On the nose of a drone, an open-topped box houses a 36 mm square control board, 1.2 mm thick and with its corners cut off 2.4 mm along each edge, and carries a 35 g camera gimbal beneath. With the centre of its underside as datum (x across, y aft), the board's screws are at (−15, −2.5), (15, −2.5) and (7, 15.2), M2 safety screws for the gimbal come up from below at the first two, and four rubber dampers with 5 mm necks, made for a 1.5 mm floor, sit on a 28 mm square. A flat cover goes on with four M2 screws on a 38 mm square and must lie 4.5 mm above the board, to press a heat pad; wires need about 9 mm under the board, a way out through the floor and another at the rear rim. Propellers pass 31 mm either side of the centre line, the lid is opened for service, and 5,000 a year are to be made.

The screws are undone in service, and M2 threads last better in metal than in plastic. Aluminium also helps the cover spread the board's heat. I mill the tub from 6061-T6, which needs no casting tool, and anodise it.

It is 45 mm square, so its sides stay 8.5 mm from the propellers, with 1.5 mm walls and floor. The bosses are 10.8 mm high: 9.3 mm of room below the board, then 1.2 mm of board and 4.5 mm to the cover make the 16.5 mm height. Each boss grows out of a wall, which stiffens it and leaves one open well to mill. All three are tapped right through; the front two take the board's screws from above and the safety screws from below.

The corners stay solid for the cover's threads. Inside radii of 3.3 mm suit a 6 mm end mill at this depth. Wires leave by an 8 mm floor hole with room for a grommet, and by a 10 × 6 mm notch at the rear. A shallow vee runs down each side.

The part in build123d (millimetres):

```python
"""Box tub."""

import math
from build123d import *

UP = (Align.CENTER, Align.CENTER, Align.MIN)
DOWN = (Align.CENTER, Align.CENTER, Align.MAX)
SIDES = (-1, 1)
CORNERS = [(-1, 1), (-1, -1), (1, 1), (1, -1)]  # signs of x and y at the four corners
BOX_SIZE = 45
BOX_CORNER = 4
BOX_WALL = 1.5
TUB_H = 16.5
LID_PITCH, BOSS_H, LID_TAP = 38, 10.8, 6
BOSSES = [(-15, -2.5), (15, -2.5), (7, 15.2)]  # the board is screwed on from above, the gimbal's two keepers from below
TUB_ROOM = [(21, 13.3, 3.3), (13.3, 21, 3.3)]  # one corner of the room over the bosses
TUB_WELL = [(21, -13.3, 3.3), (21, -5.7, 3.3), (12, -5.7, 2), (12, 0.7, 2), (21, 0.7, 3.3), (21, 13.3, 3.3), (14.8, 19.5, 3.3), (10, 19.5, 3.3), (10, 12.2, 2), (4, 12.2, 2),
            (4, 21, 3.3), (-13.3, 21, 3.3), (-21, 13.3, 3.3), (-21, 0.7, 3.3), (-12, 0.7, 2), (-12, -5.7, 2), (-21, -5.7, 3.3), (-21, -13.3, 3.3), (-13.3, -21, 3.3),
            (13.3, -21, 3.3)]  # the room between the bosses
TUB_NOTCH, TUB_HOLE = (-6, 10, 6), (-2, 14.5, 8)  # x, width and depth of the notch; x, y and diameter of the floor hole
TUB_SEAM = (-9, 0.4)  # y and depth of the vee that runs down each side
DAMPER_PITCH = 28
DAMPER_NECK = 5


def outline(corners):
    """A face inside corners (x, y, radius), each rounded with its radius."""
    edges, ends = [], []
    for k, (x, y, r) in enumerate(corners):
        here = Vector(x, y)
        a, b = [(Vector(*corners[i % len(corners)][:2]) - here).normalized() for i in (k - 1, k + 1)]
        half = math.radians(a.get_angle(b)) / 2
        if r == 0 or half > 1.565:
            ends.append((here, here))
            continue
        ends.append((here + a * (r / math.tan(half)), here + b * (r / math.tan(half))))
        edges.append(Edge.make_three_point_arc(ends[-1][0], here + (a + b).normalized() * (r / math.sin(half) - r), ends[-1][1]))
    edges += [Edge.make_line(ends[k - 1][1], ends[k][0]) for k in range(len(ends))]
    face = Face(Wire(edges))
    return face if face.normal_at().Z > 0 else -face


def four_corners(corner):
    """The corners of a square outline from those of one quarter."""
    return [(x * c - y * s, x * s + y * c, r) for c, s in ((1, 0), (0, 1), (-1, 0), (0, -1)) for x, y, r in corner]


def pair(x, y):
    return [(s * x, y) for s in SIDES]


def four(x, y, at=0):
    return [(sx * x, at + sy * y) for sx, sy in CORNERS]


def square(pitch, at=0):
    return four(pitch / 2, pitch / 2, at)


with BuildPart() as part:
    with BuildSketch():
        RectangleRounded(BOX_SIZE, BOX_SIZE, BOX_CORNER)
    extrude(amount=TUB_H)
    extrude(Pos(0, 0, BOSS_H) * outline(four_corners(TUB_ROOM)), TUB_H, mode=Mode.SUBTRACT)
    extrude(Pos(0, 0, BOX_WALL) * outline(TUB_WELL), TUB_H, mode=Mode.SUBTRACT)
    with Locations((TUB_NOTCH[0], BOX_SIZE / 2, TUB_H)):
        Box(TUB_NOTCH[1], 4 * BOX_WALL, TUB_NOTCH[2], align=DOWN, mode=Mode.SUBTRACT)
    with Locations(pair(BOX_SIZE / 2, TUB_SEAM[0])):
        Box(TUB_SEAM[1] * math.sqrt(2), TUB_SEAM[1] * math.sqrt(2), TUB_H, rotation=(0, 0, 45), align=UP, mode=Mode.SUBTRACT)
    with Locations(TUB_HOLE[:2]):
        Cylinder(TUB_HOLE[2] / 2, BOX_WALL, align=UP, mode=Mode.SUBTRACT)
    with Locations(square(DAMPER_PITCH)):
        Cylinder(DAMPER_NECK / 2, BOX_WALL, align=UP, mode=Mode.SUBTRACT)
    with Locations(BOSSES):
        Cylinder(1, BOSS_H, align=UP, mode=Mode.SUBTRACT)
    with Locations((0, 0, TUB_H)), Locations(square(LID_PITCH)):
        Cylinder(1, LID_TAP, align=DOWN, mode=Mode.SUBTRACT)
        Cylinder(0.8, LID_TAP + 1.2, align=DOWN, mode=Mode.SUBTRACT)

result = part.part
```
